- Fixed part of a quadcopter's outer-rotor motor; it joins stator and bearings to the arm.
- Datum: the arm's top face on the motor's axis, z up, mm.
- Arm: 7 thick, four M3 x 10 screws from below on a 19 circle.
- Two bearings, 5 x 11 x 5: the lower from z 1.5 to 6.5, the upper from z 16 to 21.
- Stator: bore 14, outside 31, from z 5.4 to 20.4. It is glued on the tube, takes the reaction to the motor's torque and must stay concentric; the air gap is 0.25.
- The rotor's ring, 37.5 diameter, spins with its lower edge at z 4.4.
- Three winding ends, 1.9 thick, leave side by side toward the arm's root and must not touch the rotor.
- Thrust 43 N, torque 0.9 N m, 14,500 rpm. The windings need air.
- 48,000 a year.

With a 0.25 mm air gap, bearings and stator must share one axis, so the base is turned from 7075-T6 bar with both bearing seats and the stator's tube on it. The seats are bored to 10.99 mm for a light press. Between them a 9.5 mm shoulder stops both outer rings. Round the upper seat the tube's wall is only 1.5 mm, which is why I choose the strong alloy.

The foot is a flange 33 mm across and 3 mm thick, tapped for the four screws; they use its full thickness. A 16 mm step lifts the stator to z 5.4.

Milling then opens the flange. Three notches, 10 mm wide, let air up to the windings. On the fourth side the winding ends drop through a slot and run out in a tunnel 7 by 2.1 mm on the arm. The 0.9 mm bridge left above keeps them down, clear of the ring.

The model, in OpenSCAD:

```openscad
// Motor base.

$fn = 96;
eps = 0.01;

MOTOR_PCD = 19;
BASE_D = 33;
BASE_T = 3;
TUBE_D = 14;
TUBE_TOP = 21;
STEP_D = 16;
NOTCH_W = 10;
NOTCH_R = 10;
LEAD_WINDOW = 4;
LEAD_TUNNEL = [7, 2.1];
// 685ZZ in N7 seats
BEARING = [5, 11, 5];
BEARING_SEAT = 10.99;
BEARING_Z = [1.5, 16];
SHOULDER_D = 9.5;
STATOR_Z = 5.4;

seat = BEARING_SEAT / 2;
tube = TUBE_D / 2 - 0.02;
shoulder = SHOULDER_D / 2;
c = 0.3;
low = BEARING_Z[0] + BEARING[2];
high = BEARING_Z[1];

// The turned piece's section, from [radius, z] points.
module half_section() {
    polygon([
        [seat + c, 0], [BASE_D / 2 - c, 0], [BASE_D / 2, c], [BASE_D / 2, BASE_T],
        [STEP_D / 2, BASE_T], [STEP_D / 2, STATOR_Z],
        [tube, STATOR_Z], [tube, TUBE_TOP - c], [tube - c, TUBE_TOP],
        [seat + c, TUBE_TOP], [seat, TUBE_TOP - c], [seat, high],
        [shoulder, high], [shoulder, low], [seat, low], [seat, c]
    ]);
}

// air for the windings on three sides, and a window for their ends on the fourth
module windows() {
    for (a = [-90, 0, 90])
        rotate(a)
            translate([NOTCH_R + 10, 0])
                offset(r = 2) offset(delta = -2)
                    square([20, NOTCH_W], center = true);
    translate([-NOTCH_R - LEAD_WINDOW / 2, 0])
        hull()
            for (s = [-1, 1])
                translate([0, s * (NOTCH_W - LEAD_WINDOW) / 2])
                    circle(d = LEAD_WINDOW);
}

module motor_holes() {
    for (a = [45 : 90 : 315])
        rotate(a)
            translate([MOTOR_PCD / 2, 0])
                rotate(180 / $fn)  // a flat faces the step, to stay clear of it
                    circle(r = 1.5);
}

difference() {
    rotate_extrude() half_section();

    translate([0, 0, -eps])
        linear_extrude(BASE_T + 2 * eps) {
            windows();
            motor_holes();
        }

    // the bridge over this tunnel keeps them down on the arm, clear of the rotor
    translate([-NOTCH_R - LEAD_WINDOW / 2 - BASE_D / 2, -LEAD_TUNNEL[0] / 2, -eps])
        cube([BASE_D / 2, LEAD_TUNNEL[0], LEAD_TUNNEL[1] + eps]);
}
```
